Please design the lower skin for one end of an AGV; both ends use it, 240 a year. Datum: the vehicle's centre, heights from the floor.

It wraps a base plate with its top at 40. The plate's sides are at x ±354, its end is an arc of R696 reaching y -541, and its corners are R141. Welded ribs and feet touch the skin's inner face 2 mm outside that edge. The vehicle's waist begins at 126 and is not this part's business.

- **Wheels:** 200 across, axle at y 0, height 100; they swing and must come out sideways.
- **Hoist points:** at y -280, height 44, on both sides; collars 36 across.
- **Contact edge:** a rubber strip, 16 high from 28, is bonded outside from y -299 round the end. Its 3 mm lead enters at y -348, height 41.5, on the vehicle's left at both ends.

It takes knocks from feet and trolleys. Hands touch its edges.

One strip of 2 mm DC01, laser-cut flat and rolled round the end, makes the whole skin without a press tool. The ribs behind it carry the knocks.

- **Shape:** it follows the base plate 4 mm further out, with R700 at the end and R145 at the corners. A 3 mm flat between the arcs separates the two rolled radii.
- **Height:** from 32 to 126. It ends at the waist, and the contact edge hangs 4 mm below it.
- **Wheel opening:** R120 about the axle leaves 20 mm round the tyre, so the wheel comes out with the skin in place.
- **Hoist points:** notches 38 wide with round tops, open at the bottom. A 36 collar passes with 1 mm on each side, and it reaches down past the skin's lower edge.
- **Lead:** a 4 mm hole on each side, so that one skin serves both ends. It passes the 3 mm lead, and the contact edge, which ends at 44, hides it: with its broken edge the hole reaches up to 43.8, where a 5 mm hole would reach 44.3 and show by 0.3 mm. A bead of adhesive along the top of the contact edge keeps water out.

The strip is too large and limp to tumble, so its edges are brushed to a 0.3 break. Then it is welded and powder-coated.

All eight corners of the outline, four at the wheel openings and four at the mouths of the notches, are rounded to R3 in the laser cutting. Left sharp, the lower end of each wheel opening would be a 55° point, just where hands reach in for the wheel.

CAD program (CadQuery, mm):

```python
"""Lower band."""

import math
import cadquery as cq

HALF_W, HALF_L = 358, 545
END_R, CORNER_R = 700, 145
LAND = 3  # flat between two rolled arcs
SKIN = 2
SEAM = 1  # between the skins of the two ends, at y 0; the wheel opening cuts it away here
SKIRT_Z = 32
WAIST_LOW = 126
ARCH_R = 120
NOTCH_Y, NOTCH_W, NOTCH_TOP = 280, 38, 63
LEAD_Y, LEAD_Z, LEAD_D = 348, 41.5, 4  # behind the bumper, for its lead
WHEEL_D = 200
AXLE_Z = WHEEL_D / 2
EDGE_BREAK = 0.3
TIP_R = 3  # on the outline's corners, where hands reach in
END_CY = END_R - HALF_L
END_ANGLE = math.degrees(math.asin((HALF_W - CORNER_R) / math.hypot(END_R - CORNER_R, LAND)) - math.atan2(LAND, END_R - CORNER_R))
CORNER_CX = HALF_W - CORNER_R
CORNER_CY = END_CY - (END_R - CORNER_R) * math.cos(math.radians(END_ANGLE)) + LAND * math.sin(math.radians(END_ANGLE))


def polar(r, angle, cx=0, cy=0):
    return (cx + r * math.cos(math.radians(angle)), cy + r * math.sin(math.radians(angle)))


def end_block(inset, z0, z1, start):
    """The body's rear end, set in by inset, from start behind the axle."""
    r = CORNER_R - inset
    side = HALF_W - inset
    sx, sy = polar(END_R - inset, END_ANGLE - 90, 0, END_CY)  # shoulder
    cx, cy = polar(r, END_ANGLE - 90, CORNER_CX, CORNER_CY)  # corner
    mx, my = polar(r, (END_ANGLE - 90) / 2, CORNER_CX, CORNER_CY)
    return (
        cq.Workplane("XY", origin=(0, 0, z0))
        .moveTo(side, -start)
        .lineTo(side, CORNER_CY)
        .threePointArc((mx, my), (cx, cy))
        .lineTo(sx, sy)
        .threePointArc((0, inset - HALF_L), (-sx, sy))
        .lineTo(-cx, cy)
        .threePointArc((-mx, my), (-side, CORNER_CY))
        .lineTo(-side, -start)
        .close()
        .extrude(z1 - z0)
    )


def end_wall(outer, inner, z0, z1, start):
    """A wall round the rear end between two insets, from start behind the axle."""
    return end_block(outer, z0, z1, start).cut(end_block(inner, z0, z1, start))


def arch_room():
    return cq.Workplane("YZ").center(0, AXLE_Z).circle(ARCH_R).extrude(1.5 * HALF_W, both=True)


def lower_band_blank():
    # ways in for the hoist rings and the bumper's lead
    notch = (
        cq.Workplane("YZ")
        .center(-NOTCH_Y, SKIRT_Z)
        .slot2D(2 * (NOTCH_TOP - SKIRT_Z), NOTCH_W, 90)
        .extrude(2 * HALF_W, both=True)
    )
    lead = cq.Workplane("YZ").center(-LEAD_Y, LEAD_Z).circle(LEAD_D / 2).extrude(2 * HALF_W, both=True)
    return (
        end_wall(0, SKIN, SKIRT_Z, WAIST_LOW, SEAM / 2)
        .cut(arch_room())
        .cut(notch)
        .cut(lead)
        .edges("|X")
        .edges("<Z or >Z")  # the corners are the lowest and the highest of these
        .fillet(TIP_R)
    )


def is_bend_line(edge):
    """Upright joints between the flats and the rolled arcs run the band's full height."""
    return edge.geomType() == "LINE" and abs(edge.Length() - (WAIST_LOW - SKIRT_Z)) < 0.01


# Where the two faces of the bent sheet meet its cut rim and windows.
result = (
    lower_band_blank()
    .edges("not |X")
    .filter(lambda edge: not is_bend_line(edge))
    .chamfer(EDGE_BREAK)
)
```
